- Covers the air opening in the upright front of a sheet-aluminium hood. Behind it stands a battery pack with a charger, itself sealed to IP65.
- Opening: 158 × 196 mm with 6 mm corners. The hood's front is 212 mm wide and 2 mm thick.
- Fixing: 2.9 mm tapping screws on a rectangle of 170 × 208 mm about the opening's middle.
- Air: at least 40 cm² open, for about 20 W of heat without a fan.
- Fingers and stones over 8 mm stay out. Rain may enter, since the hood drains.
- Outdoors; it comes off for cleaning.
- Quantity: 30 a year.

Many small holes in thin sheet are quick laser work, and at 30 a year a punching tool isn't worth making. The panel is 2 mm 5052-H32, the same family of metal as the hood, so the wet joint doesn't corrode as steel on aluminium would.

The holes are 6 mm, which keeps fingers and 8 mm stones out. Twelve columns of fifteen make 180 holes with 51 cm² open, a quarter more than asked. At 13 mm pitch, 7 mm of metal stays between them, so the panel remains stiff. The field measures 149 × 188 mm and lies wholly over the opening.

The panel itself is 184 × 222 mm. It overlaps the opening by 13 mm all round, enough for a 3.2 mm screw hole in each corner, 7 mm from both edges. It is tumbled before painting to take off the cut edges.

The model, in build123d:

```python
"""Vent panel."""

from build123d import *

HOOD_T = 2
VENT = (184, 222)
VENT_SCREWS = (170, 208)
DOWN = (Align.CENTER, Align.CENTER, Align.MAX)


def corners_of(size, middle=(0, 0)):
    return [(middle[0] + i * size[0] / 2, middle[1] + j * size[1] / 2) for i in (-1, 1) for j in (-1, 1)]


def drill(d, points, plane=Plane.XY, depth=None):
    """Holes through the piece, or down from the plane to a depth."""
    with Locations(plane), Locations(*points):
        if depth:
            Cylinder(d / 2, depth, align=DOWN, mode=Mode.SUBTRACT)
        else:
            Cylinder(d / 2, 4000, mode=Mode.SUBTRACT)


with BuildPart() as panel:
    with BuildSketch():
        RectangleRounded(*VENT, 6)
        with GridLocations(13, 13, 12, 15):
            Circle(3, mode=Mode.SUBTRACT)
    extrude(amount=HOOD_T)
    drill(3.2, corners_of(VENT_SCREWS))

result = panel.part
```
